- Job: form the bearing between a steering link and an outboard's tiller. The tiller's bolt passes through it, and the link turns about 60° on it from lock to lock.
- Link: 12.7 mm thick, with two flanged bushes of 20 mm bore. The flanges are 30 mm across and 1.5 mm thick, one above and one below.
- Keeper: a steel ring under the link, 6.5 mm thick with a 13 mm bore. It retains the link, and its foot alone must seat on the tiller.
- Bolt: 3/8 in, fitted from above at installation. Link, bushes and keeper must already hold together before then.
- Loads: 5.0 kN sideways at mid link, and up to 142 Nm of roll through the bush flanges. End play is therefore to be 0.15 mm nominal.
- Salt spray, no lubrication.
- 2,000 a year.

If the link ran straight on the tiller bolt, tightening the bolt would pinch it. The sleeve takes the clamping instead and leaves the link free. Its journal is 15.85 mm long, for 15.7 mm of link and flanges plus the 0.15 mm of play. At 19.94 mm diameter it runs with 0.06 mm in the bushes.

The 32 mm head covers the 30 mm flange, so the flange can pass on the roll moment. Below the journal, a knurled 13.04 mm spigot is pressed into the keeper and holds the set together until the bolt goes in. It is 6 mm long and so ends 0.5 mm inside the keeper, whose foot then seats alone.

The 9.6 mm hole takes the 3/8 in bolt closely and has a small countersink at the top. The sleeve is turned from 17-4PH bar, with spigot, journal and hole in one chucking, and the journal is polished because the bushes run dry.

The part in OpenSCAD (millimetres):

```openscad
// Tiller sleeve.

$fn = 96;
eps = 0.01;

LINK_T = 12.7;
TILLER_BUSH = [20, 23, 30];
BUSH_FLANGE = 1.5;
RUN = 0.06;
END_PLAY = 0.15;  // so little that the flanges share the roll moment
JOURNAL_L = LINK_T + 2 * BUSH_FLANGE + END_PLAY;
SLEEVE_HEAD = [32, 4.5];  // diameter, thickness
SLEEVE_BEVEL = 1.2;
TILLER_HOLE = 9.6;  // for the installation's tiller bolt, 3/8-24 UNF x 2 1/4 in 17-4PH, with a locknut
HOLE_BEVEL = 0.6;
KEEPER_T = 6.5;
KEEPER_BORE = 13;
KEEPER_GRIP = 0.04;  // pressed onto a knurl; in use the tiller bolt clamps it
SLEEVE_SPIGOT = KEEPER_T - 0.5;  // it ends inside the keeper, whose foot alone seats on the tiller

journal = TILLER_BUSH[0] - RUN;
spigot = KEEPER_BORE + KEEPER_GRIP;
top = JOURNAL_L + SLEEVE_HEAD[1];


// A body of revolution about z, from [diameter, z] points.
module turned(profile) {
    rotate_extrude()
        polygon([for (p = profile) [p[0] / 2, p[1]]]);
}


module sleeve() {
    difference() {
        turned([
            [0, -SLEEVE_SPIGOT],
            [spigot - 0.5, -SLEEVE_SPIGOT],
            [spigot, 0.7 - SLEEVE_SPIGOT],
            [spigot, 0],
            [journal, 0],
            [journal, JOURNAL_L],
            [SLEEVE_HEAD[0], JOURNAL_L],
            [SLEEVE_HEAD[0], top - SLEEVE_BEVEL],
            [SLEEVE_HEAD[0] - 2 * SLEEVE_BEVEL, top],
            [0, top]
        ]);

        // bolt hole, countersunk at 90 degrees
        turned([
            [0, -SLEEVE_SPIGOT - eps],
            [TILLER_HOLE, -SLEEVE_SPIGOT - eps],
            [TILLER_HOLE, top - HOLE_BEVEL],
            [TILLER_HOLE + 2 * (HOLE_BEVEL + eps), top + eps],
            [0, top + eps]
        ]);
    }
}

sleeve();
```
